- Water inlet at the free end of a washing robot's hose arm.
- Arm: a stainless 304 tube, 20 mm outside and 14 inside. The joint must be permanent and tight.
- Hose coupling: G1/2 male thread 14 mm long, sealed on its face by a nylon washer, 21.2 x 28 x 2.5 mm.
- Water at 4 bar flows through.
- Someone will lean on it with 150 N, and the hose tugs with about 100 N.
- Outdoors, always wet, knocked about in transport.
- 60 a year.

It has to be welded to a 304 tube, so it is 304 too. Free-cutting 303 would turn more easily, but its sulphur makes welds crack.

The sealing washer sets the outside at 28 mm, which gives it a full face to bear on and leaves 3.5 mm of wall outside the G1/2 thread. The thread is tapped 16 mm deep. The coupling enters 11.5 mm past its washer, so it seals on the face before it can bottom.

At the other end the tube slips 10 mm into a 20.1 mm bore, which lines it up for welding. Beyond it the bore is 14 mm, the same as the tube's, so the water meets no narrower place. 150 N at the socket's end, 38 mm away, is only 5.7 N m at the weld. The hose tugs at the far end of its 110 mm coupling, about 150 mm from the weld, so its 100 N adds 15 N m when it pulls crosswise. Both together make about 35 MPa in the tube, and 304 yields at about 200 MPa. All of it is turned from bar, and it is passivated after welding.

CAD program (build123d, mm):

```python
"""Arm socket. The water inlet, G1/2."""

from build123d import *

G12 = (20.955, 1.814)
HEAD_D = 28
ARM_D = 20
ARM_WALL = 3
SOCKET_L = 38
SOCKET_LAP = 10


def section(*corners):
    """Half the section of a round piece about z, through corners (diameter, z) or (diameter, z, chamfer)."""
    with BuildSketch(Plane.XZ) as face:
        Polygon(*[(c[0] / 2, c[1]) for c in corners], align=None)
        for d, z, size in (c for c in corners if len(c) == 3):
            chamfer(face.vertices().sort_by_distance((d / 2, z, 0))[0], size)
    return face.sketch


def tap_drill(d, pitch):
    return round((d - pitch) * 20) / 20


SOCKET_TAP_L = 16

core, port, bore = tap_drill(*G12), SOCKET_L - SOCKET_TAP_L, ARM_D - 2 * ARM_WALL
with BuildPart() as socket:
    revolve(section((ARM_D + 0.1, 0, 0.4), (HEAD_D, 0, 0.5), (HEAD_D, SOCKET_L, 0.5), (G12[0], SOCKET_L), (G12[0], port), (core, port), (core, port - 4), (bore, port - 4), (bore, SOCKET_LAP), (ARM_D + 0.1, SOCKET_LAP)), Axis.Z)

result = socket.part
```
